- A hollow pivot shaft is bolted through the end wall of a mower's aluminium arm. This part must stop it from turning, both while the nuts at its two ends are tightened and later, as the joint rolls 14° each way.
- Datum: the shaft's axis.
- Shaft: M16 x 1.5 thread with one flat, 7 mm below the axis. 12 mm of it stands out of the wall.
- The nut on that end is 8 mm high and 24 mm across flats, and presses this part against the wall.
- All this lies in a machined pocket, open at the top and 48 mm wide. Its corners at the wall are rounded 5 mm. Its flat floor, 15 mm below the axis, is a ledge that reaches only 1.5 mm out from the wall; beyond it the casting lies 3 mm lower.
- Rain can reach the pocket, which drains.
- Yearly need: 12,000.

The pocket already has a flat floor, so the plate can lean on it and needs no pin or screw. Only 1.5 mm of the plate's thickness bears on that ledge, but the nut holds the plate against the wall, so it can't slip off. It is a rectangle with its lower edge 14.8 mm below the axis, 0.2 mm off the floor. At 36 mm wide, it fits the 38 mm of flat wall between the pocket's rounded corners, and touches the floor with a corner after less than a degree of turn, far enough from the axis to hold well.

The hole is 16.2 mm with a flat at 7.1 mm, a close fit on the shaft's own flat. The upper edge is 13 mm above the axis, so the nut's flats stay fully backed.

Thickness is limited: 12 mm of thread less an 8 mm nut leaves 4 mm. At 2.5 mm, 1.5 mm of thread still shows beyond the nut. Stainless 304 sheet doesn't rust in the wet pocket. The outline and hole are blanked, and tumbling takes off the burr so that the plate lies flat under the nut.

The model, in CadQuery:

```python
"""Lock plate. Under the shaft's nut in the arm's pocket: it leans on the pocket's floor when it turns, and keys the shaft.

The origin lies on the shaft's axis, in the face under the nut; x points down, and z toward the wall.
"""

import math
import cadquery as cq

ROLL_Z = 238
PIVOT_THREAD = 16
PIVOT_FLAT = 7
KEYED_HOLE, LOCK_PLATE = (PIVOT_THREAD + 0.2, PIVOT_FLAT + 0.1), 2.5


def flatted(d, flat, start, end):
    """A shaft's end with one flat, or the hole for it."""
    half = math.sqrt((d / 2) ** 2 - flat**2)
    return (
        cq.Workplane("XY", origin=(0, 0, start))
        .moveTo(flat, -half)
        .lineTo(flat, half)
        .threePointArc((-d / 2, 0), (flat, -half))
        .close()
        .extrude(end - start)
    )


NUT_POCKET_Z = ROLL_Z - 15
X0, X1 = -13, ROLL_Z - NUT_POCKET_Z - 0.2

result = (
    cq.Workplane("XY")
    .box(X1 - X0, 2 * 18, LOCK_PLATE, centered=(False, True, False))
    .translate((X0, 0, 0))
    .edges("|Z")
    .fillet(2)
    .cut(flatted(*KEYED_HOLE, -1, LOCK_PLATE + 1))
)
```
